Hands must be kept out of the gap that closes between a draw die's shoe and its blank holder, at the front and again at the rear, behind the press's light curtain; that takes 20 guards a year. From the middle of the shoe's base, the shoe's wall stands 485 mm out and 180 mm high, with M6 holes 142 mm up at 106 and 460 mm either side of centre, ribs 36 mm wide and 160 mm high at 0 and ±200 mm, and lifting ears 190 mm high from 565 to 635 mm. The holder's wall is 480 mm out, its lower edge moves between 215 and 275 mm up, and when down it has bosses 492 mm out from 320 mm upward and trunnion collars from 713 mm sideways.

A flat sheet on the shoe's wall passes 5 mm outside the holder, so no bend is needed. It reaches 287 mm up: 12 mm of overlap with the holder at full lift, and 33 mm below its bosses when it is down. At 1,272 mm long it ends 77 mm short of the trunnion collars.

The lower edge is cut away to 192 mm, over 70 mm at each rib and from 514 mm outward at the ears, which it clears by 2 mm. This leaves slots 12 mm high above the shoe's top, over the ribs and beside the ears. The light curtain has to cover those and the ends.

Four tongues remain between the cut-outs, each with one 6.6 mm hole for an M6 screw. The outline is symmetrical, so one sheet serves front and rear.

S235, 3 mm thick, is laser cut and weighs about 4 kg. Its edges are broken with a chamfer mill, because hands work near them, and it is painted.

The part in FreeCAD (millimetres):

```python
"""Guard, lying flat: x runs sideways from the shoe's middle, y up from its base, z outward from its wall."""

import FreeCAD as App
import Part
from FreeCAD import Vector

RIB_PITCH = 200
GUARD_X, GUARD_ZS, GUARD_T, GUARD_CUT, GUARD_EAR_X, GUARD_RIB_W = 636, (125, 287), 3, 192, 514, 70
GUARD_SCREW_XS, GUARD_SCREW_Z = (-460, -106, 106, 460), 142
METRIC = {6: (1, 10, 5, 6.6, 11), 8: (1.25, 13, 6, 9, 15), 10: (1.5, 16, 8, 11, 18), 12: (1.75, 18, 10, 13.5, 20), 16: (2, 24, 14, 17.5, 26)}

GUARD_HOLES = [(x, GUARD_SCREW_Z) for x in GUARD_SCREW_XS]


def bore(shape, mouths, d, depth):
    return shape.cut([Part.makeCylinder(d / 2, depth, mouth, Vector(0, 0, -1)) for mouth in mouths])


guard = Part.makeBox(2 * GUARD_X, GUARD_ZS[1] - GUARD_ZS[0], GUARD_T, Vector(-GUARD_X, GUARD_ZS[0], 0))
for xs, width in (([k * RIB_PITCH for k in (-1, 0, 1)], GUARD_RIB_W), ([-GUARD_X, GUARD_X], 2 * (GUARD_X - GUARD_EAR_X))):
    guard = guard.cut([Part.makeBox(width, GUARD_CUT, GUARD_T, Vector(x - width / 2, 0, 0)) for x in xs])
guard = guard.makeFillet(3, [e for e in guard.Edges if e.BoundBox.ZLength > GUARD_T / 2])
guard = bore(guard, [Vector(x, y, GUARD_T) for x, y in GUARD_HOLES], METRIC[6][3], GUARD_T)

result = guard
Part.show(result)
```
